This piece fixes a camera gimbal to a quadcopter's flat belly. The gimbal hangs from it on four soft dampers. Datum: the yaw axis at the belly, x right, y back, in mm.

- Four M3 screws from below at (±21.5, −8.5) and (±16.5, 17.5).
- Dampers at (±25.2, ±24.5). Each has a 9 mm neck that grips a 1.1 mm floor, with a 12.2 mm lip, 1 mm thick, above it. The floor's underside lies 7.1 mm below the belly.
- Two dampers take a loose pin from above. Its 11 mm head must not pass the 9 mm hole and floats 2.5 mm below the belly.
- A motor cap of 18.6 mm turns on the yaw axis, passes up through the piece, 1 mm into a hole in the belly, and sways with the gimbal.
- Handling pulls one pin down with up to 47 N.
- Outdoor use; 20,000 a year.

The damper floors lie 7.1 mm down while the screws sit at the belly, so the piece is a flat plate with four sunken cups. At 20,000 a year that is a die casting in A380, painted. No fit is closer than the casting gives, so nothing is machined.

The plate is 2.5 mm thick. Each cup is 12.8 mm wide at its mouth and 6 mm deep, which leaves room for the lip and for a pin's head under the belly. Its wall is about 1.6 mm, and its 1.1 mm floor has the 9 mm hole.

The middle opening is 22.6 mm, which leaves about 1.9 mm round the motor cap for sway. Screw holes are 3.4 mm in bosses of 6.2 mm.

Windows lighten the plate between a rim about 2.2 mm wide and bridges 7 mm wide. They widen downwards, so the die draws. Straight screw holes and 9 mm holes would grip the die's pins, so these lean 3° a side too: the screw holes widen downwards from 3.4 to about 3.7 mm, the 9 mm holes upwards to about 9.1 mm. The 47 N on these ribs is still to be tested.

The model, in FreeCAD:

```python
"""Upper plate."""

import FreeCAD as App
import Part
from FreeCAD import Vector
import math

DRAFT = 1.5
CORE_DRAFT = 3
CORNER = 0.8
CROWN = 0.5
M16, M2, M25, M3 = 1.6, 2, 2.5, 3
CLEAR = {M16: 1.8, M2: 2.2, M25: 2.7, M3: 3.4}
BALL_X, BALL_Y = 25.2, 24.5
TOP_T = 2.5
CUP_D = 16
CUP_BORE = 12.8
CUP_H = 7.1
FRONT_WAIST, BACK_WAIST, SIDE_FILLET, RIB, BRIDGE, OPENING_D = 19.5, 16.8, 13, 2.2, 7, 22.6
MOUNT_HOLES = [(21.5, -8.5), (-21.5, -8.5), (16.5, 17.5), (-16.5, 17.5)]  # four M3 x 5 into the aircraft, whose shell has a hole over the yaw can
MOUNT_BOSS_R, MOUNT_BLEND, GUSSET = 3.1, 2.5, (20, 22, 8.6)  # gusset: x, y, radius
SEAT_D = 9
SEAT_T = 1.1
BALLS = [(-BALL_X, -BALL_Y), (BALL_X, -BALL_Y), (BALL_X, BALL_Y), (-BALL_X, BALL_Y)]

# An outline is a counterclockwise list of walls. An arc is (centre, radius), its
# radius negative where it is hollow; a line is (point, outward normal).


def is_line(wall):
    return isinstance(wall[1], Vector)


def joint(a, b):
    """The point where two tangent walls meet, and the outward normal there."""
    if is_line(a):
        a, b = b, a
    normal = b[1] if is_line(b) else (a[0] - b[0]) * (1 / (b[1] - a[1]))
    return a[0] + normal * a[1], normal


def kinks(a, b):
    """Whether an outline kinks between two walls."""
    if is_line(a):
        a, b = b, a
    if is_line(b):
        return abs((a[0] - b[0]).dot(b[1]) + a[1]) > 1e-6
    return abs((a[0] - b[0]).Length - abs(a[1] - b[1])) > 1e-6


def blend(a, b, radius):
    """The arc that rounds the corner from wall a to wall b."""
    if is_line(a) or is_line(b):
        (point, normal), (centre, r), turn = (a, b, 1) if is_line(a) else (b, a, -1)
        away = (centre - point).dot(normal) + radius
        reach = math.sqrt((r - radius) ** 2 - away**2)
        along = Vector(-normal.y, normal.x, 0)
        return centre - normal * away + along * math.copysign(reach, turn * r * radius), radius
    gap = b[0] - a[0]
    length = gap.Length
    along = gap * (1 / length)
    x = ((a[1] - radius) ** 2 - (b[1] - radius) ** 2 + length**2) / (2 * length)
    y = math.copysign(math.sqrt((a[1] - radius) ** 2 - x**2), a[1] * b[1] * radius)
    return a[0] + along * x + Vector(-along.y, along.x, 0) * y, radius


def rounded(walls, radius):
    """The outline with its kinks rounded; a negative radius fills hollow corners."""
    found = []
    for a, b in zip(walls, walls[1:] + walls[:1]):
        found.append(a)
        if kinks(a, b):
            found.append(blend(a, b, radius))
    return found


def drafted(walls, foot, top, lean=DRAFT):
    """The outline raised or sunk from z = foot to z = top, its walls leaning in by lean degrees."""
    inset = abs(top - foot) * math.tan(math.radians(lean))
    low, high = Vector(0, 0, foot), Vector(0, 0, top)
    joints = [joint(a, b) for a, b in zip(walls, walls[1:] + walls[:1])]
    faces, foot_edges, top_edges = [], [], []
    for wall, (p, n), (q, m) in zip(walls, joints[-1:] + joints[:-1], joints):
        p0, q0 = p + low, q + low
        p1, q1 = p - n * inset + high, q - m * inset + high
        if is_line(wall):
            faces.append(Part.Face(Part.makePolygon([p0, q0, q1, p1, p0])))
            foot_edges.append(Part.LineSegment(p0, q0).toShape())
            top_edges.append(Part.LineSegment(p1, q1).toShape())
        else:
            centre, radius = wall
            axis = Vector(0, 0, math.copysign(1, radius))
            turn = (math.atan2(m.y, m.x) - math.atan2(n.y, n.x)) * axis.z
            sweep = math.degrees(turn % (2 * math.pi))
            middle = App.Rotation(axis, sweep / 2).multVec(n)
            faces.append(Part.LineSegment(p0, p1).toShape().revolve(centre, axis, sweep))
            foot_edges.append(Part.Arc(p0, centre + middle * radius + low, q0).toShape())
            top_edges.append(Part.Arc(p1, centre + middle * (radius - inset) + high, q1).toShape())
    faces += [Part.Face(Part.Wire(foot_edges)), Part.Face(Part.Wire(top_edges))]
    return Part.makeSolid(Part.makeShell(faces))


def disc(place, d, foot, top, lean=DRAFT):
    """A drafted disc of diameter d at z = foot."""
    height = abs(top - foot)
    return Part.makeCone(
        d / 2,
        d / 2 - height * math.tan(math.radians(lean)),
        height,
        Vector(place[0], place[1], foot),
        Vector(0, 0, 1 if top > foot else -1),
    )


def crowned(place, d, foot, top, radius=CROWN, lean=DRAFT):
    """The drafted disc, rounded where its wall meets its top."""
    body = disc(place, d, foot, top, lean)
    return body.makeFillet(radius, [e for e in body.Edges if abs(e.CenterOfMass.z - top) < 1e-4])


def waist(depth, side):
    """Centre and radius of the arc that touches two cups and passes depth from the middle."""
    rise, cup = BALL_Y - depth, CUP_D / 2
    radius = (BALL_X**2 + rise**2 - cup**2) / (2 * (cup + rise))
    return Vector(0, side * (depth + radius), 0), radius


def star(inset):
    """The walls of the upper plate's outline from the front waist by the right side to the back waist, drawn in by inset."""
    cup = CUP_D / 2
    (front, front_r), (back, back_r) = waist(FRONT_WAIST, -1), waist(BACK_WAIST, 1)
    apex = BALL_X - BALL_Y + cup * math.sqrt(2)
    front_ball, back_ball = Vector(BALL_X, -BALL_Y, 0), Vector(BALL_X, BALL_Y, 0)
    front_normal = Vector(1, 1, 0) * (1 / math.sqrt(2))
    back_normal = Vector(1, -1, 0) * (1 / math.sqrt(2))
    return [
        (front, -front_r - inset),
        (front_ball, cup - inset),
        (front_ball + front_normal * (cup - inset), front_normal),
        (Vector(apex + SIDE_FILLET * math.sqrt(2), 0, 0), -SIDE_FILLET - inset),
        (back_ball + back_normal * (cup - inset), back_normal),
        (back_ball, cup - inset),
        (back, -back_r - inset),
    ]


def mirrored(walls):
    """The walls on the other side of the YZ plane."""
    return [
        (Vector(-place.x, place.y, 0), Vector(-size.x, size.y, 0) if isinstance(size, Vector) else size)
        for place, size in reversed(walls)
    ]


def cast_upper_plate():
    boss = Vector(*MOUNT_HOLES[0], 0)
    front, front_cup, front_flank, side, back_flank, back_cup, back = star(0)
    right = [front_cup, front_flank, (boss, MOUNT_BOSS_R), side, back_flank, back_cup]
    outline = rounded([front] + right + [back] + mirrored(right), -MOUNT_BLEND)

    front, _, front_flank, side, back_flank, _, back = star(RIB)
    opening = (Vector(0, 0, 0), -(OPENING_D / 2 + RIB - 0.2))
    bridge = (Vector(BRIDGE / 2, 0, 0), Vector(-1, 0, 0))
    front_window = [
        front,
        (Vector(BALL_X, -BALL_Y, 0), -(CUP_D / 2 + 0.2)),
        front_flank,
        (boss, -MOUNT_BOSS_R),
        side,
        (Vector(0, -BRIDGE / 2, 0), Vector(0, 1, 0)),
        opening,
        bridge,
    ]
    back_window = [
        (Vector(0, BRIDGE / 2, 0), Vector(0, -1, 0)),
        side,
        back_flank,
        (Vector(GUSSET[0], GUSSET[1], 0), -GUSSET[2]),
        back,
        bridge,
        opening,
    ]
    windows = [rounded(window, CORNER) for window in (front_window, back_window)]
    windows += [mirrored(window) for window in windows]

    part = drafted(outline, 0, -TOP_T)
    part = part.cut([drafted(window, -TOP_T, 0, CORE_DRAFT) for window in windows])
    part = part.cut(disc((0, 0), OPENING_D, -TOP_T, 0))

    cup_d = CUP_D - 2 * TOP_T * math.tan(math.radians(DRAFT)) - 0.04
    part = part.multiFuse([crowned(ball, cup_d, -TOP_T, -CUP_H) for ball in BALLS])

    seat_d = SEAT_D + 2 * CUP_H * math.tan(math.radians(CORE_DRAFT))  # SEAT_D at the floor's underside
    hole_d = CLEAR[M3] + 2 * TOP_T * math.tan(math.radians(CORE_DRAFT))  # CLEAR[M3] at the belly
    part = part.cut([disc(ball, CUP_BORE, 0, SEAT_T - CUP_H) for ball in BALLS])
    part = part.cut([disc(ball, seat_d, 0, -CUP_H, CORE_DRAFT) for ball in BALLS])
    part = part.cut([disc(hole, hole_d, -TOP_T, 0, CORE_DRAFT) for hole in MOUNT_HOLES])
    return part.removeSplitter()


result = cast_upper_plate()
Part.show(result)
```
